When an underwater vacuum is switched off, this one-way flap must keep the collected dirt from falling back out. It hangs over a flat-faced opening of 38.7 × 21.7 mm, whose centre is 17 mm below the line of two clamping screws.

Round each screw is a spacer 5.4 mm across and 1.2 mm high, and the spacers are 24 mm apart. A metal strip, 42 × 8 mm and centred on the screws, clamps the flap down to the spacers' height. A seal surrounds the area and leaves about 82 × 44 mm free, centred 15 mm below the line of the screws. Two upright bars cross this space with 53.6 mm between them, and the flap must swing between the bars. Water at 1 m/s must swing the flap open to about 70°, and it must close by itself when the flow stops. It works in chlorinated water up to 40 °C; 50,000 are needed a year.

A sheet that bends along the clamp's edge is hinge, spring and seal in one. Silicone stays supple in warm, chlorinated water. A flat outline with two holes needs only a steel-rule die, so no mould is made for it.

The sheet is 1.5 mm thick. Clamped to 1.2 mm, it is squeezed by a fifth and held across nearly its whole width. The water pushes with about 0.5 × 1,000 × 1² = 500 Pa over 840 mm², or 0.4 N, so a thicker sheet would throttle the flow.

It measures 46 × 37.4 mm with 6 mm corners. That laps the opening by 3.6 mm at the sides and foot, enough to close on when a little grit lies there. The holes are 5.6 mm and drop over the spacers, which locate the flap while the strip goes on. The opening angle is to be tested.

The model, in OpenSCAD:

```openscad
// Flap. One-way flap, with its origin between its screws.

$fn = 96;

INLET_SCREW_Y = 12;
INLET_SCREW_Z = 17.5;
FLAP_W = 46;
FLAP_TOP = 23.4;
FLAP_FOOT = -14;
FLAP_R = 6;
FLAP_T = 1.5;
SPACER_D = 5.4;

linear_extrude(FLAP_T)
    difference() {
        translate([-FLAP_W / 2, FLAP_FOOT - INLET_SCREW_Z])
            offset(r = FLAP_R)
                offset(delta = -FLAP_R)
                    square([FLAP_W, FLAP_TOP - FLAP_FOOT]);
        for (x = [-INLET_SCREW_Y, INLET_SCREW_Y])
            translate([x, 0])
                circle(SPACER_D / 2 + 0.1);
    }
```
